A small gearmotor spins a decorative barrel sleeve through a round rubber belt; design the driving pulley. Distances are from the motor's front face.

- Motor: 620 rpm, D-shaft 4 mm across and 12 mm long, with its flat from 3 mm outward.
- Two screw heads, 8.5 mm either side of the shaft, stand up to 4.2 mm.
- Belt: 2 mm round, its centre plane at 12 mm. On the sleeve it runs at a radius of 23 mm, and the sleeve should turn at about 180 rpm.
- The sleeve's rim passes 12 mm from the shaft's axis.
- The belt slips at 0.06 N·m on the sleeve.
- It must come off for a motor change.
- Indoors, with some water.
- 400 a year.

The speed asks for a belt radius of 23 x 180/620 = 6.7 mm. A groove of 1.1 mm radius, its bottom 5.7 mm from the axis, puts the 2 mm belt there. The rim is 15 mm across, well clear of the sleeve.

At slip the belt pulls 0.06/0.023 = 2.6 N, so strength does not matter. What does is a true bore and a thread that holds, so the pulley is turned from 6061 bar with rim, groove and reamed 4.02 mm bore in one chucking.

Its back stands 5.5 mm from the motor, 1.3 mm clear of the screw heads. An M3 set screw 2.5 mm further on meets the shaft's flat and lets the pulley come off. The groove follows 6.5 mm from the back, level with the shaft's end. The whole is 11 mm long, with 0.5 mm chamfers that spare the belt when it is stretched on.

The model, in CadQuery:

```python
"""Pulley. Its back is z = 0, 5.5 mm from the motor's front face, and z points away from the motor.
Sizes ending in _S count from a plane 18 mm behind that face."""

import cadquery as cq

LEAD_IN = 0.5
BELT_D = 2
BELT_S = 30
BELT_R_PULLEY = 6.7
GROOVE_R = 1.1
PULLEY_D, PULLEY_S, PULLEY_L, PULLEY_BORE, PULLEY_SET_S = 15, 23.5, 11, 4, 26

PULLEY_GROOVE, PULLEY_SET = BELT_S - PULLEY_S, PULLEY_SET_S - PULLEY_S
PULLEY_GROOVE_R = BELT_R_PULLEY - BELT_D / 2 + GROOVE_R

groove = (
    cq.Workplane("XZ")
    .center(PULLEY_GROOVE_R + 1, PULLEY_GROOVE)
    .slot2D(2 + 2 * GROOVE_R, 2 * GROOVE_R)
    .revolve(
        360,
        (-(PULLEY_GROOVE_R + 1), 0, 0),
        (-(PULLEY_GROOVE_R + 1), 1, 0),
    )
)
set_hole = cq.Workplane("YZ", origin=(0, 0, PULLEY_SET)).circle(1.5).extrude(PULLEY_D)

pulley = (
    cq.Workplane("XY")
    .circle(PULLEY_D / 2)
    .extrude(PULLEY_L)
    .edges("%CIRCLE")
    .chamfer(LEAD_IN)
    .faces(">Z")
    .workplane(origin=(0, 0, PULLEY_L))
    .hole(PULLEY_BORE + 0.02)
    .cut(groove)
    .cut(set_hole)
)

result = pulley
```
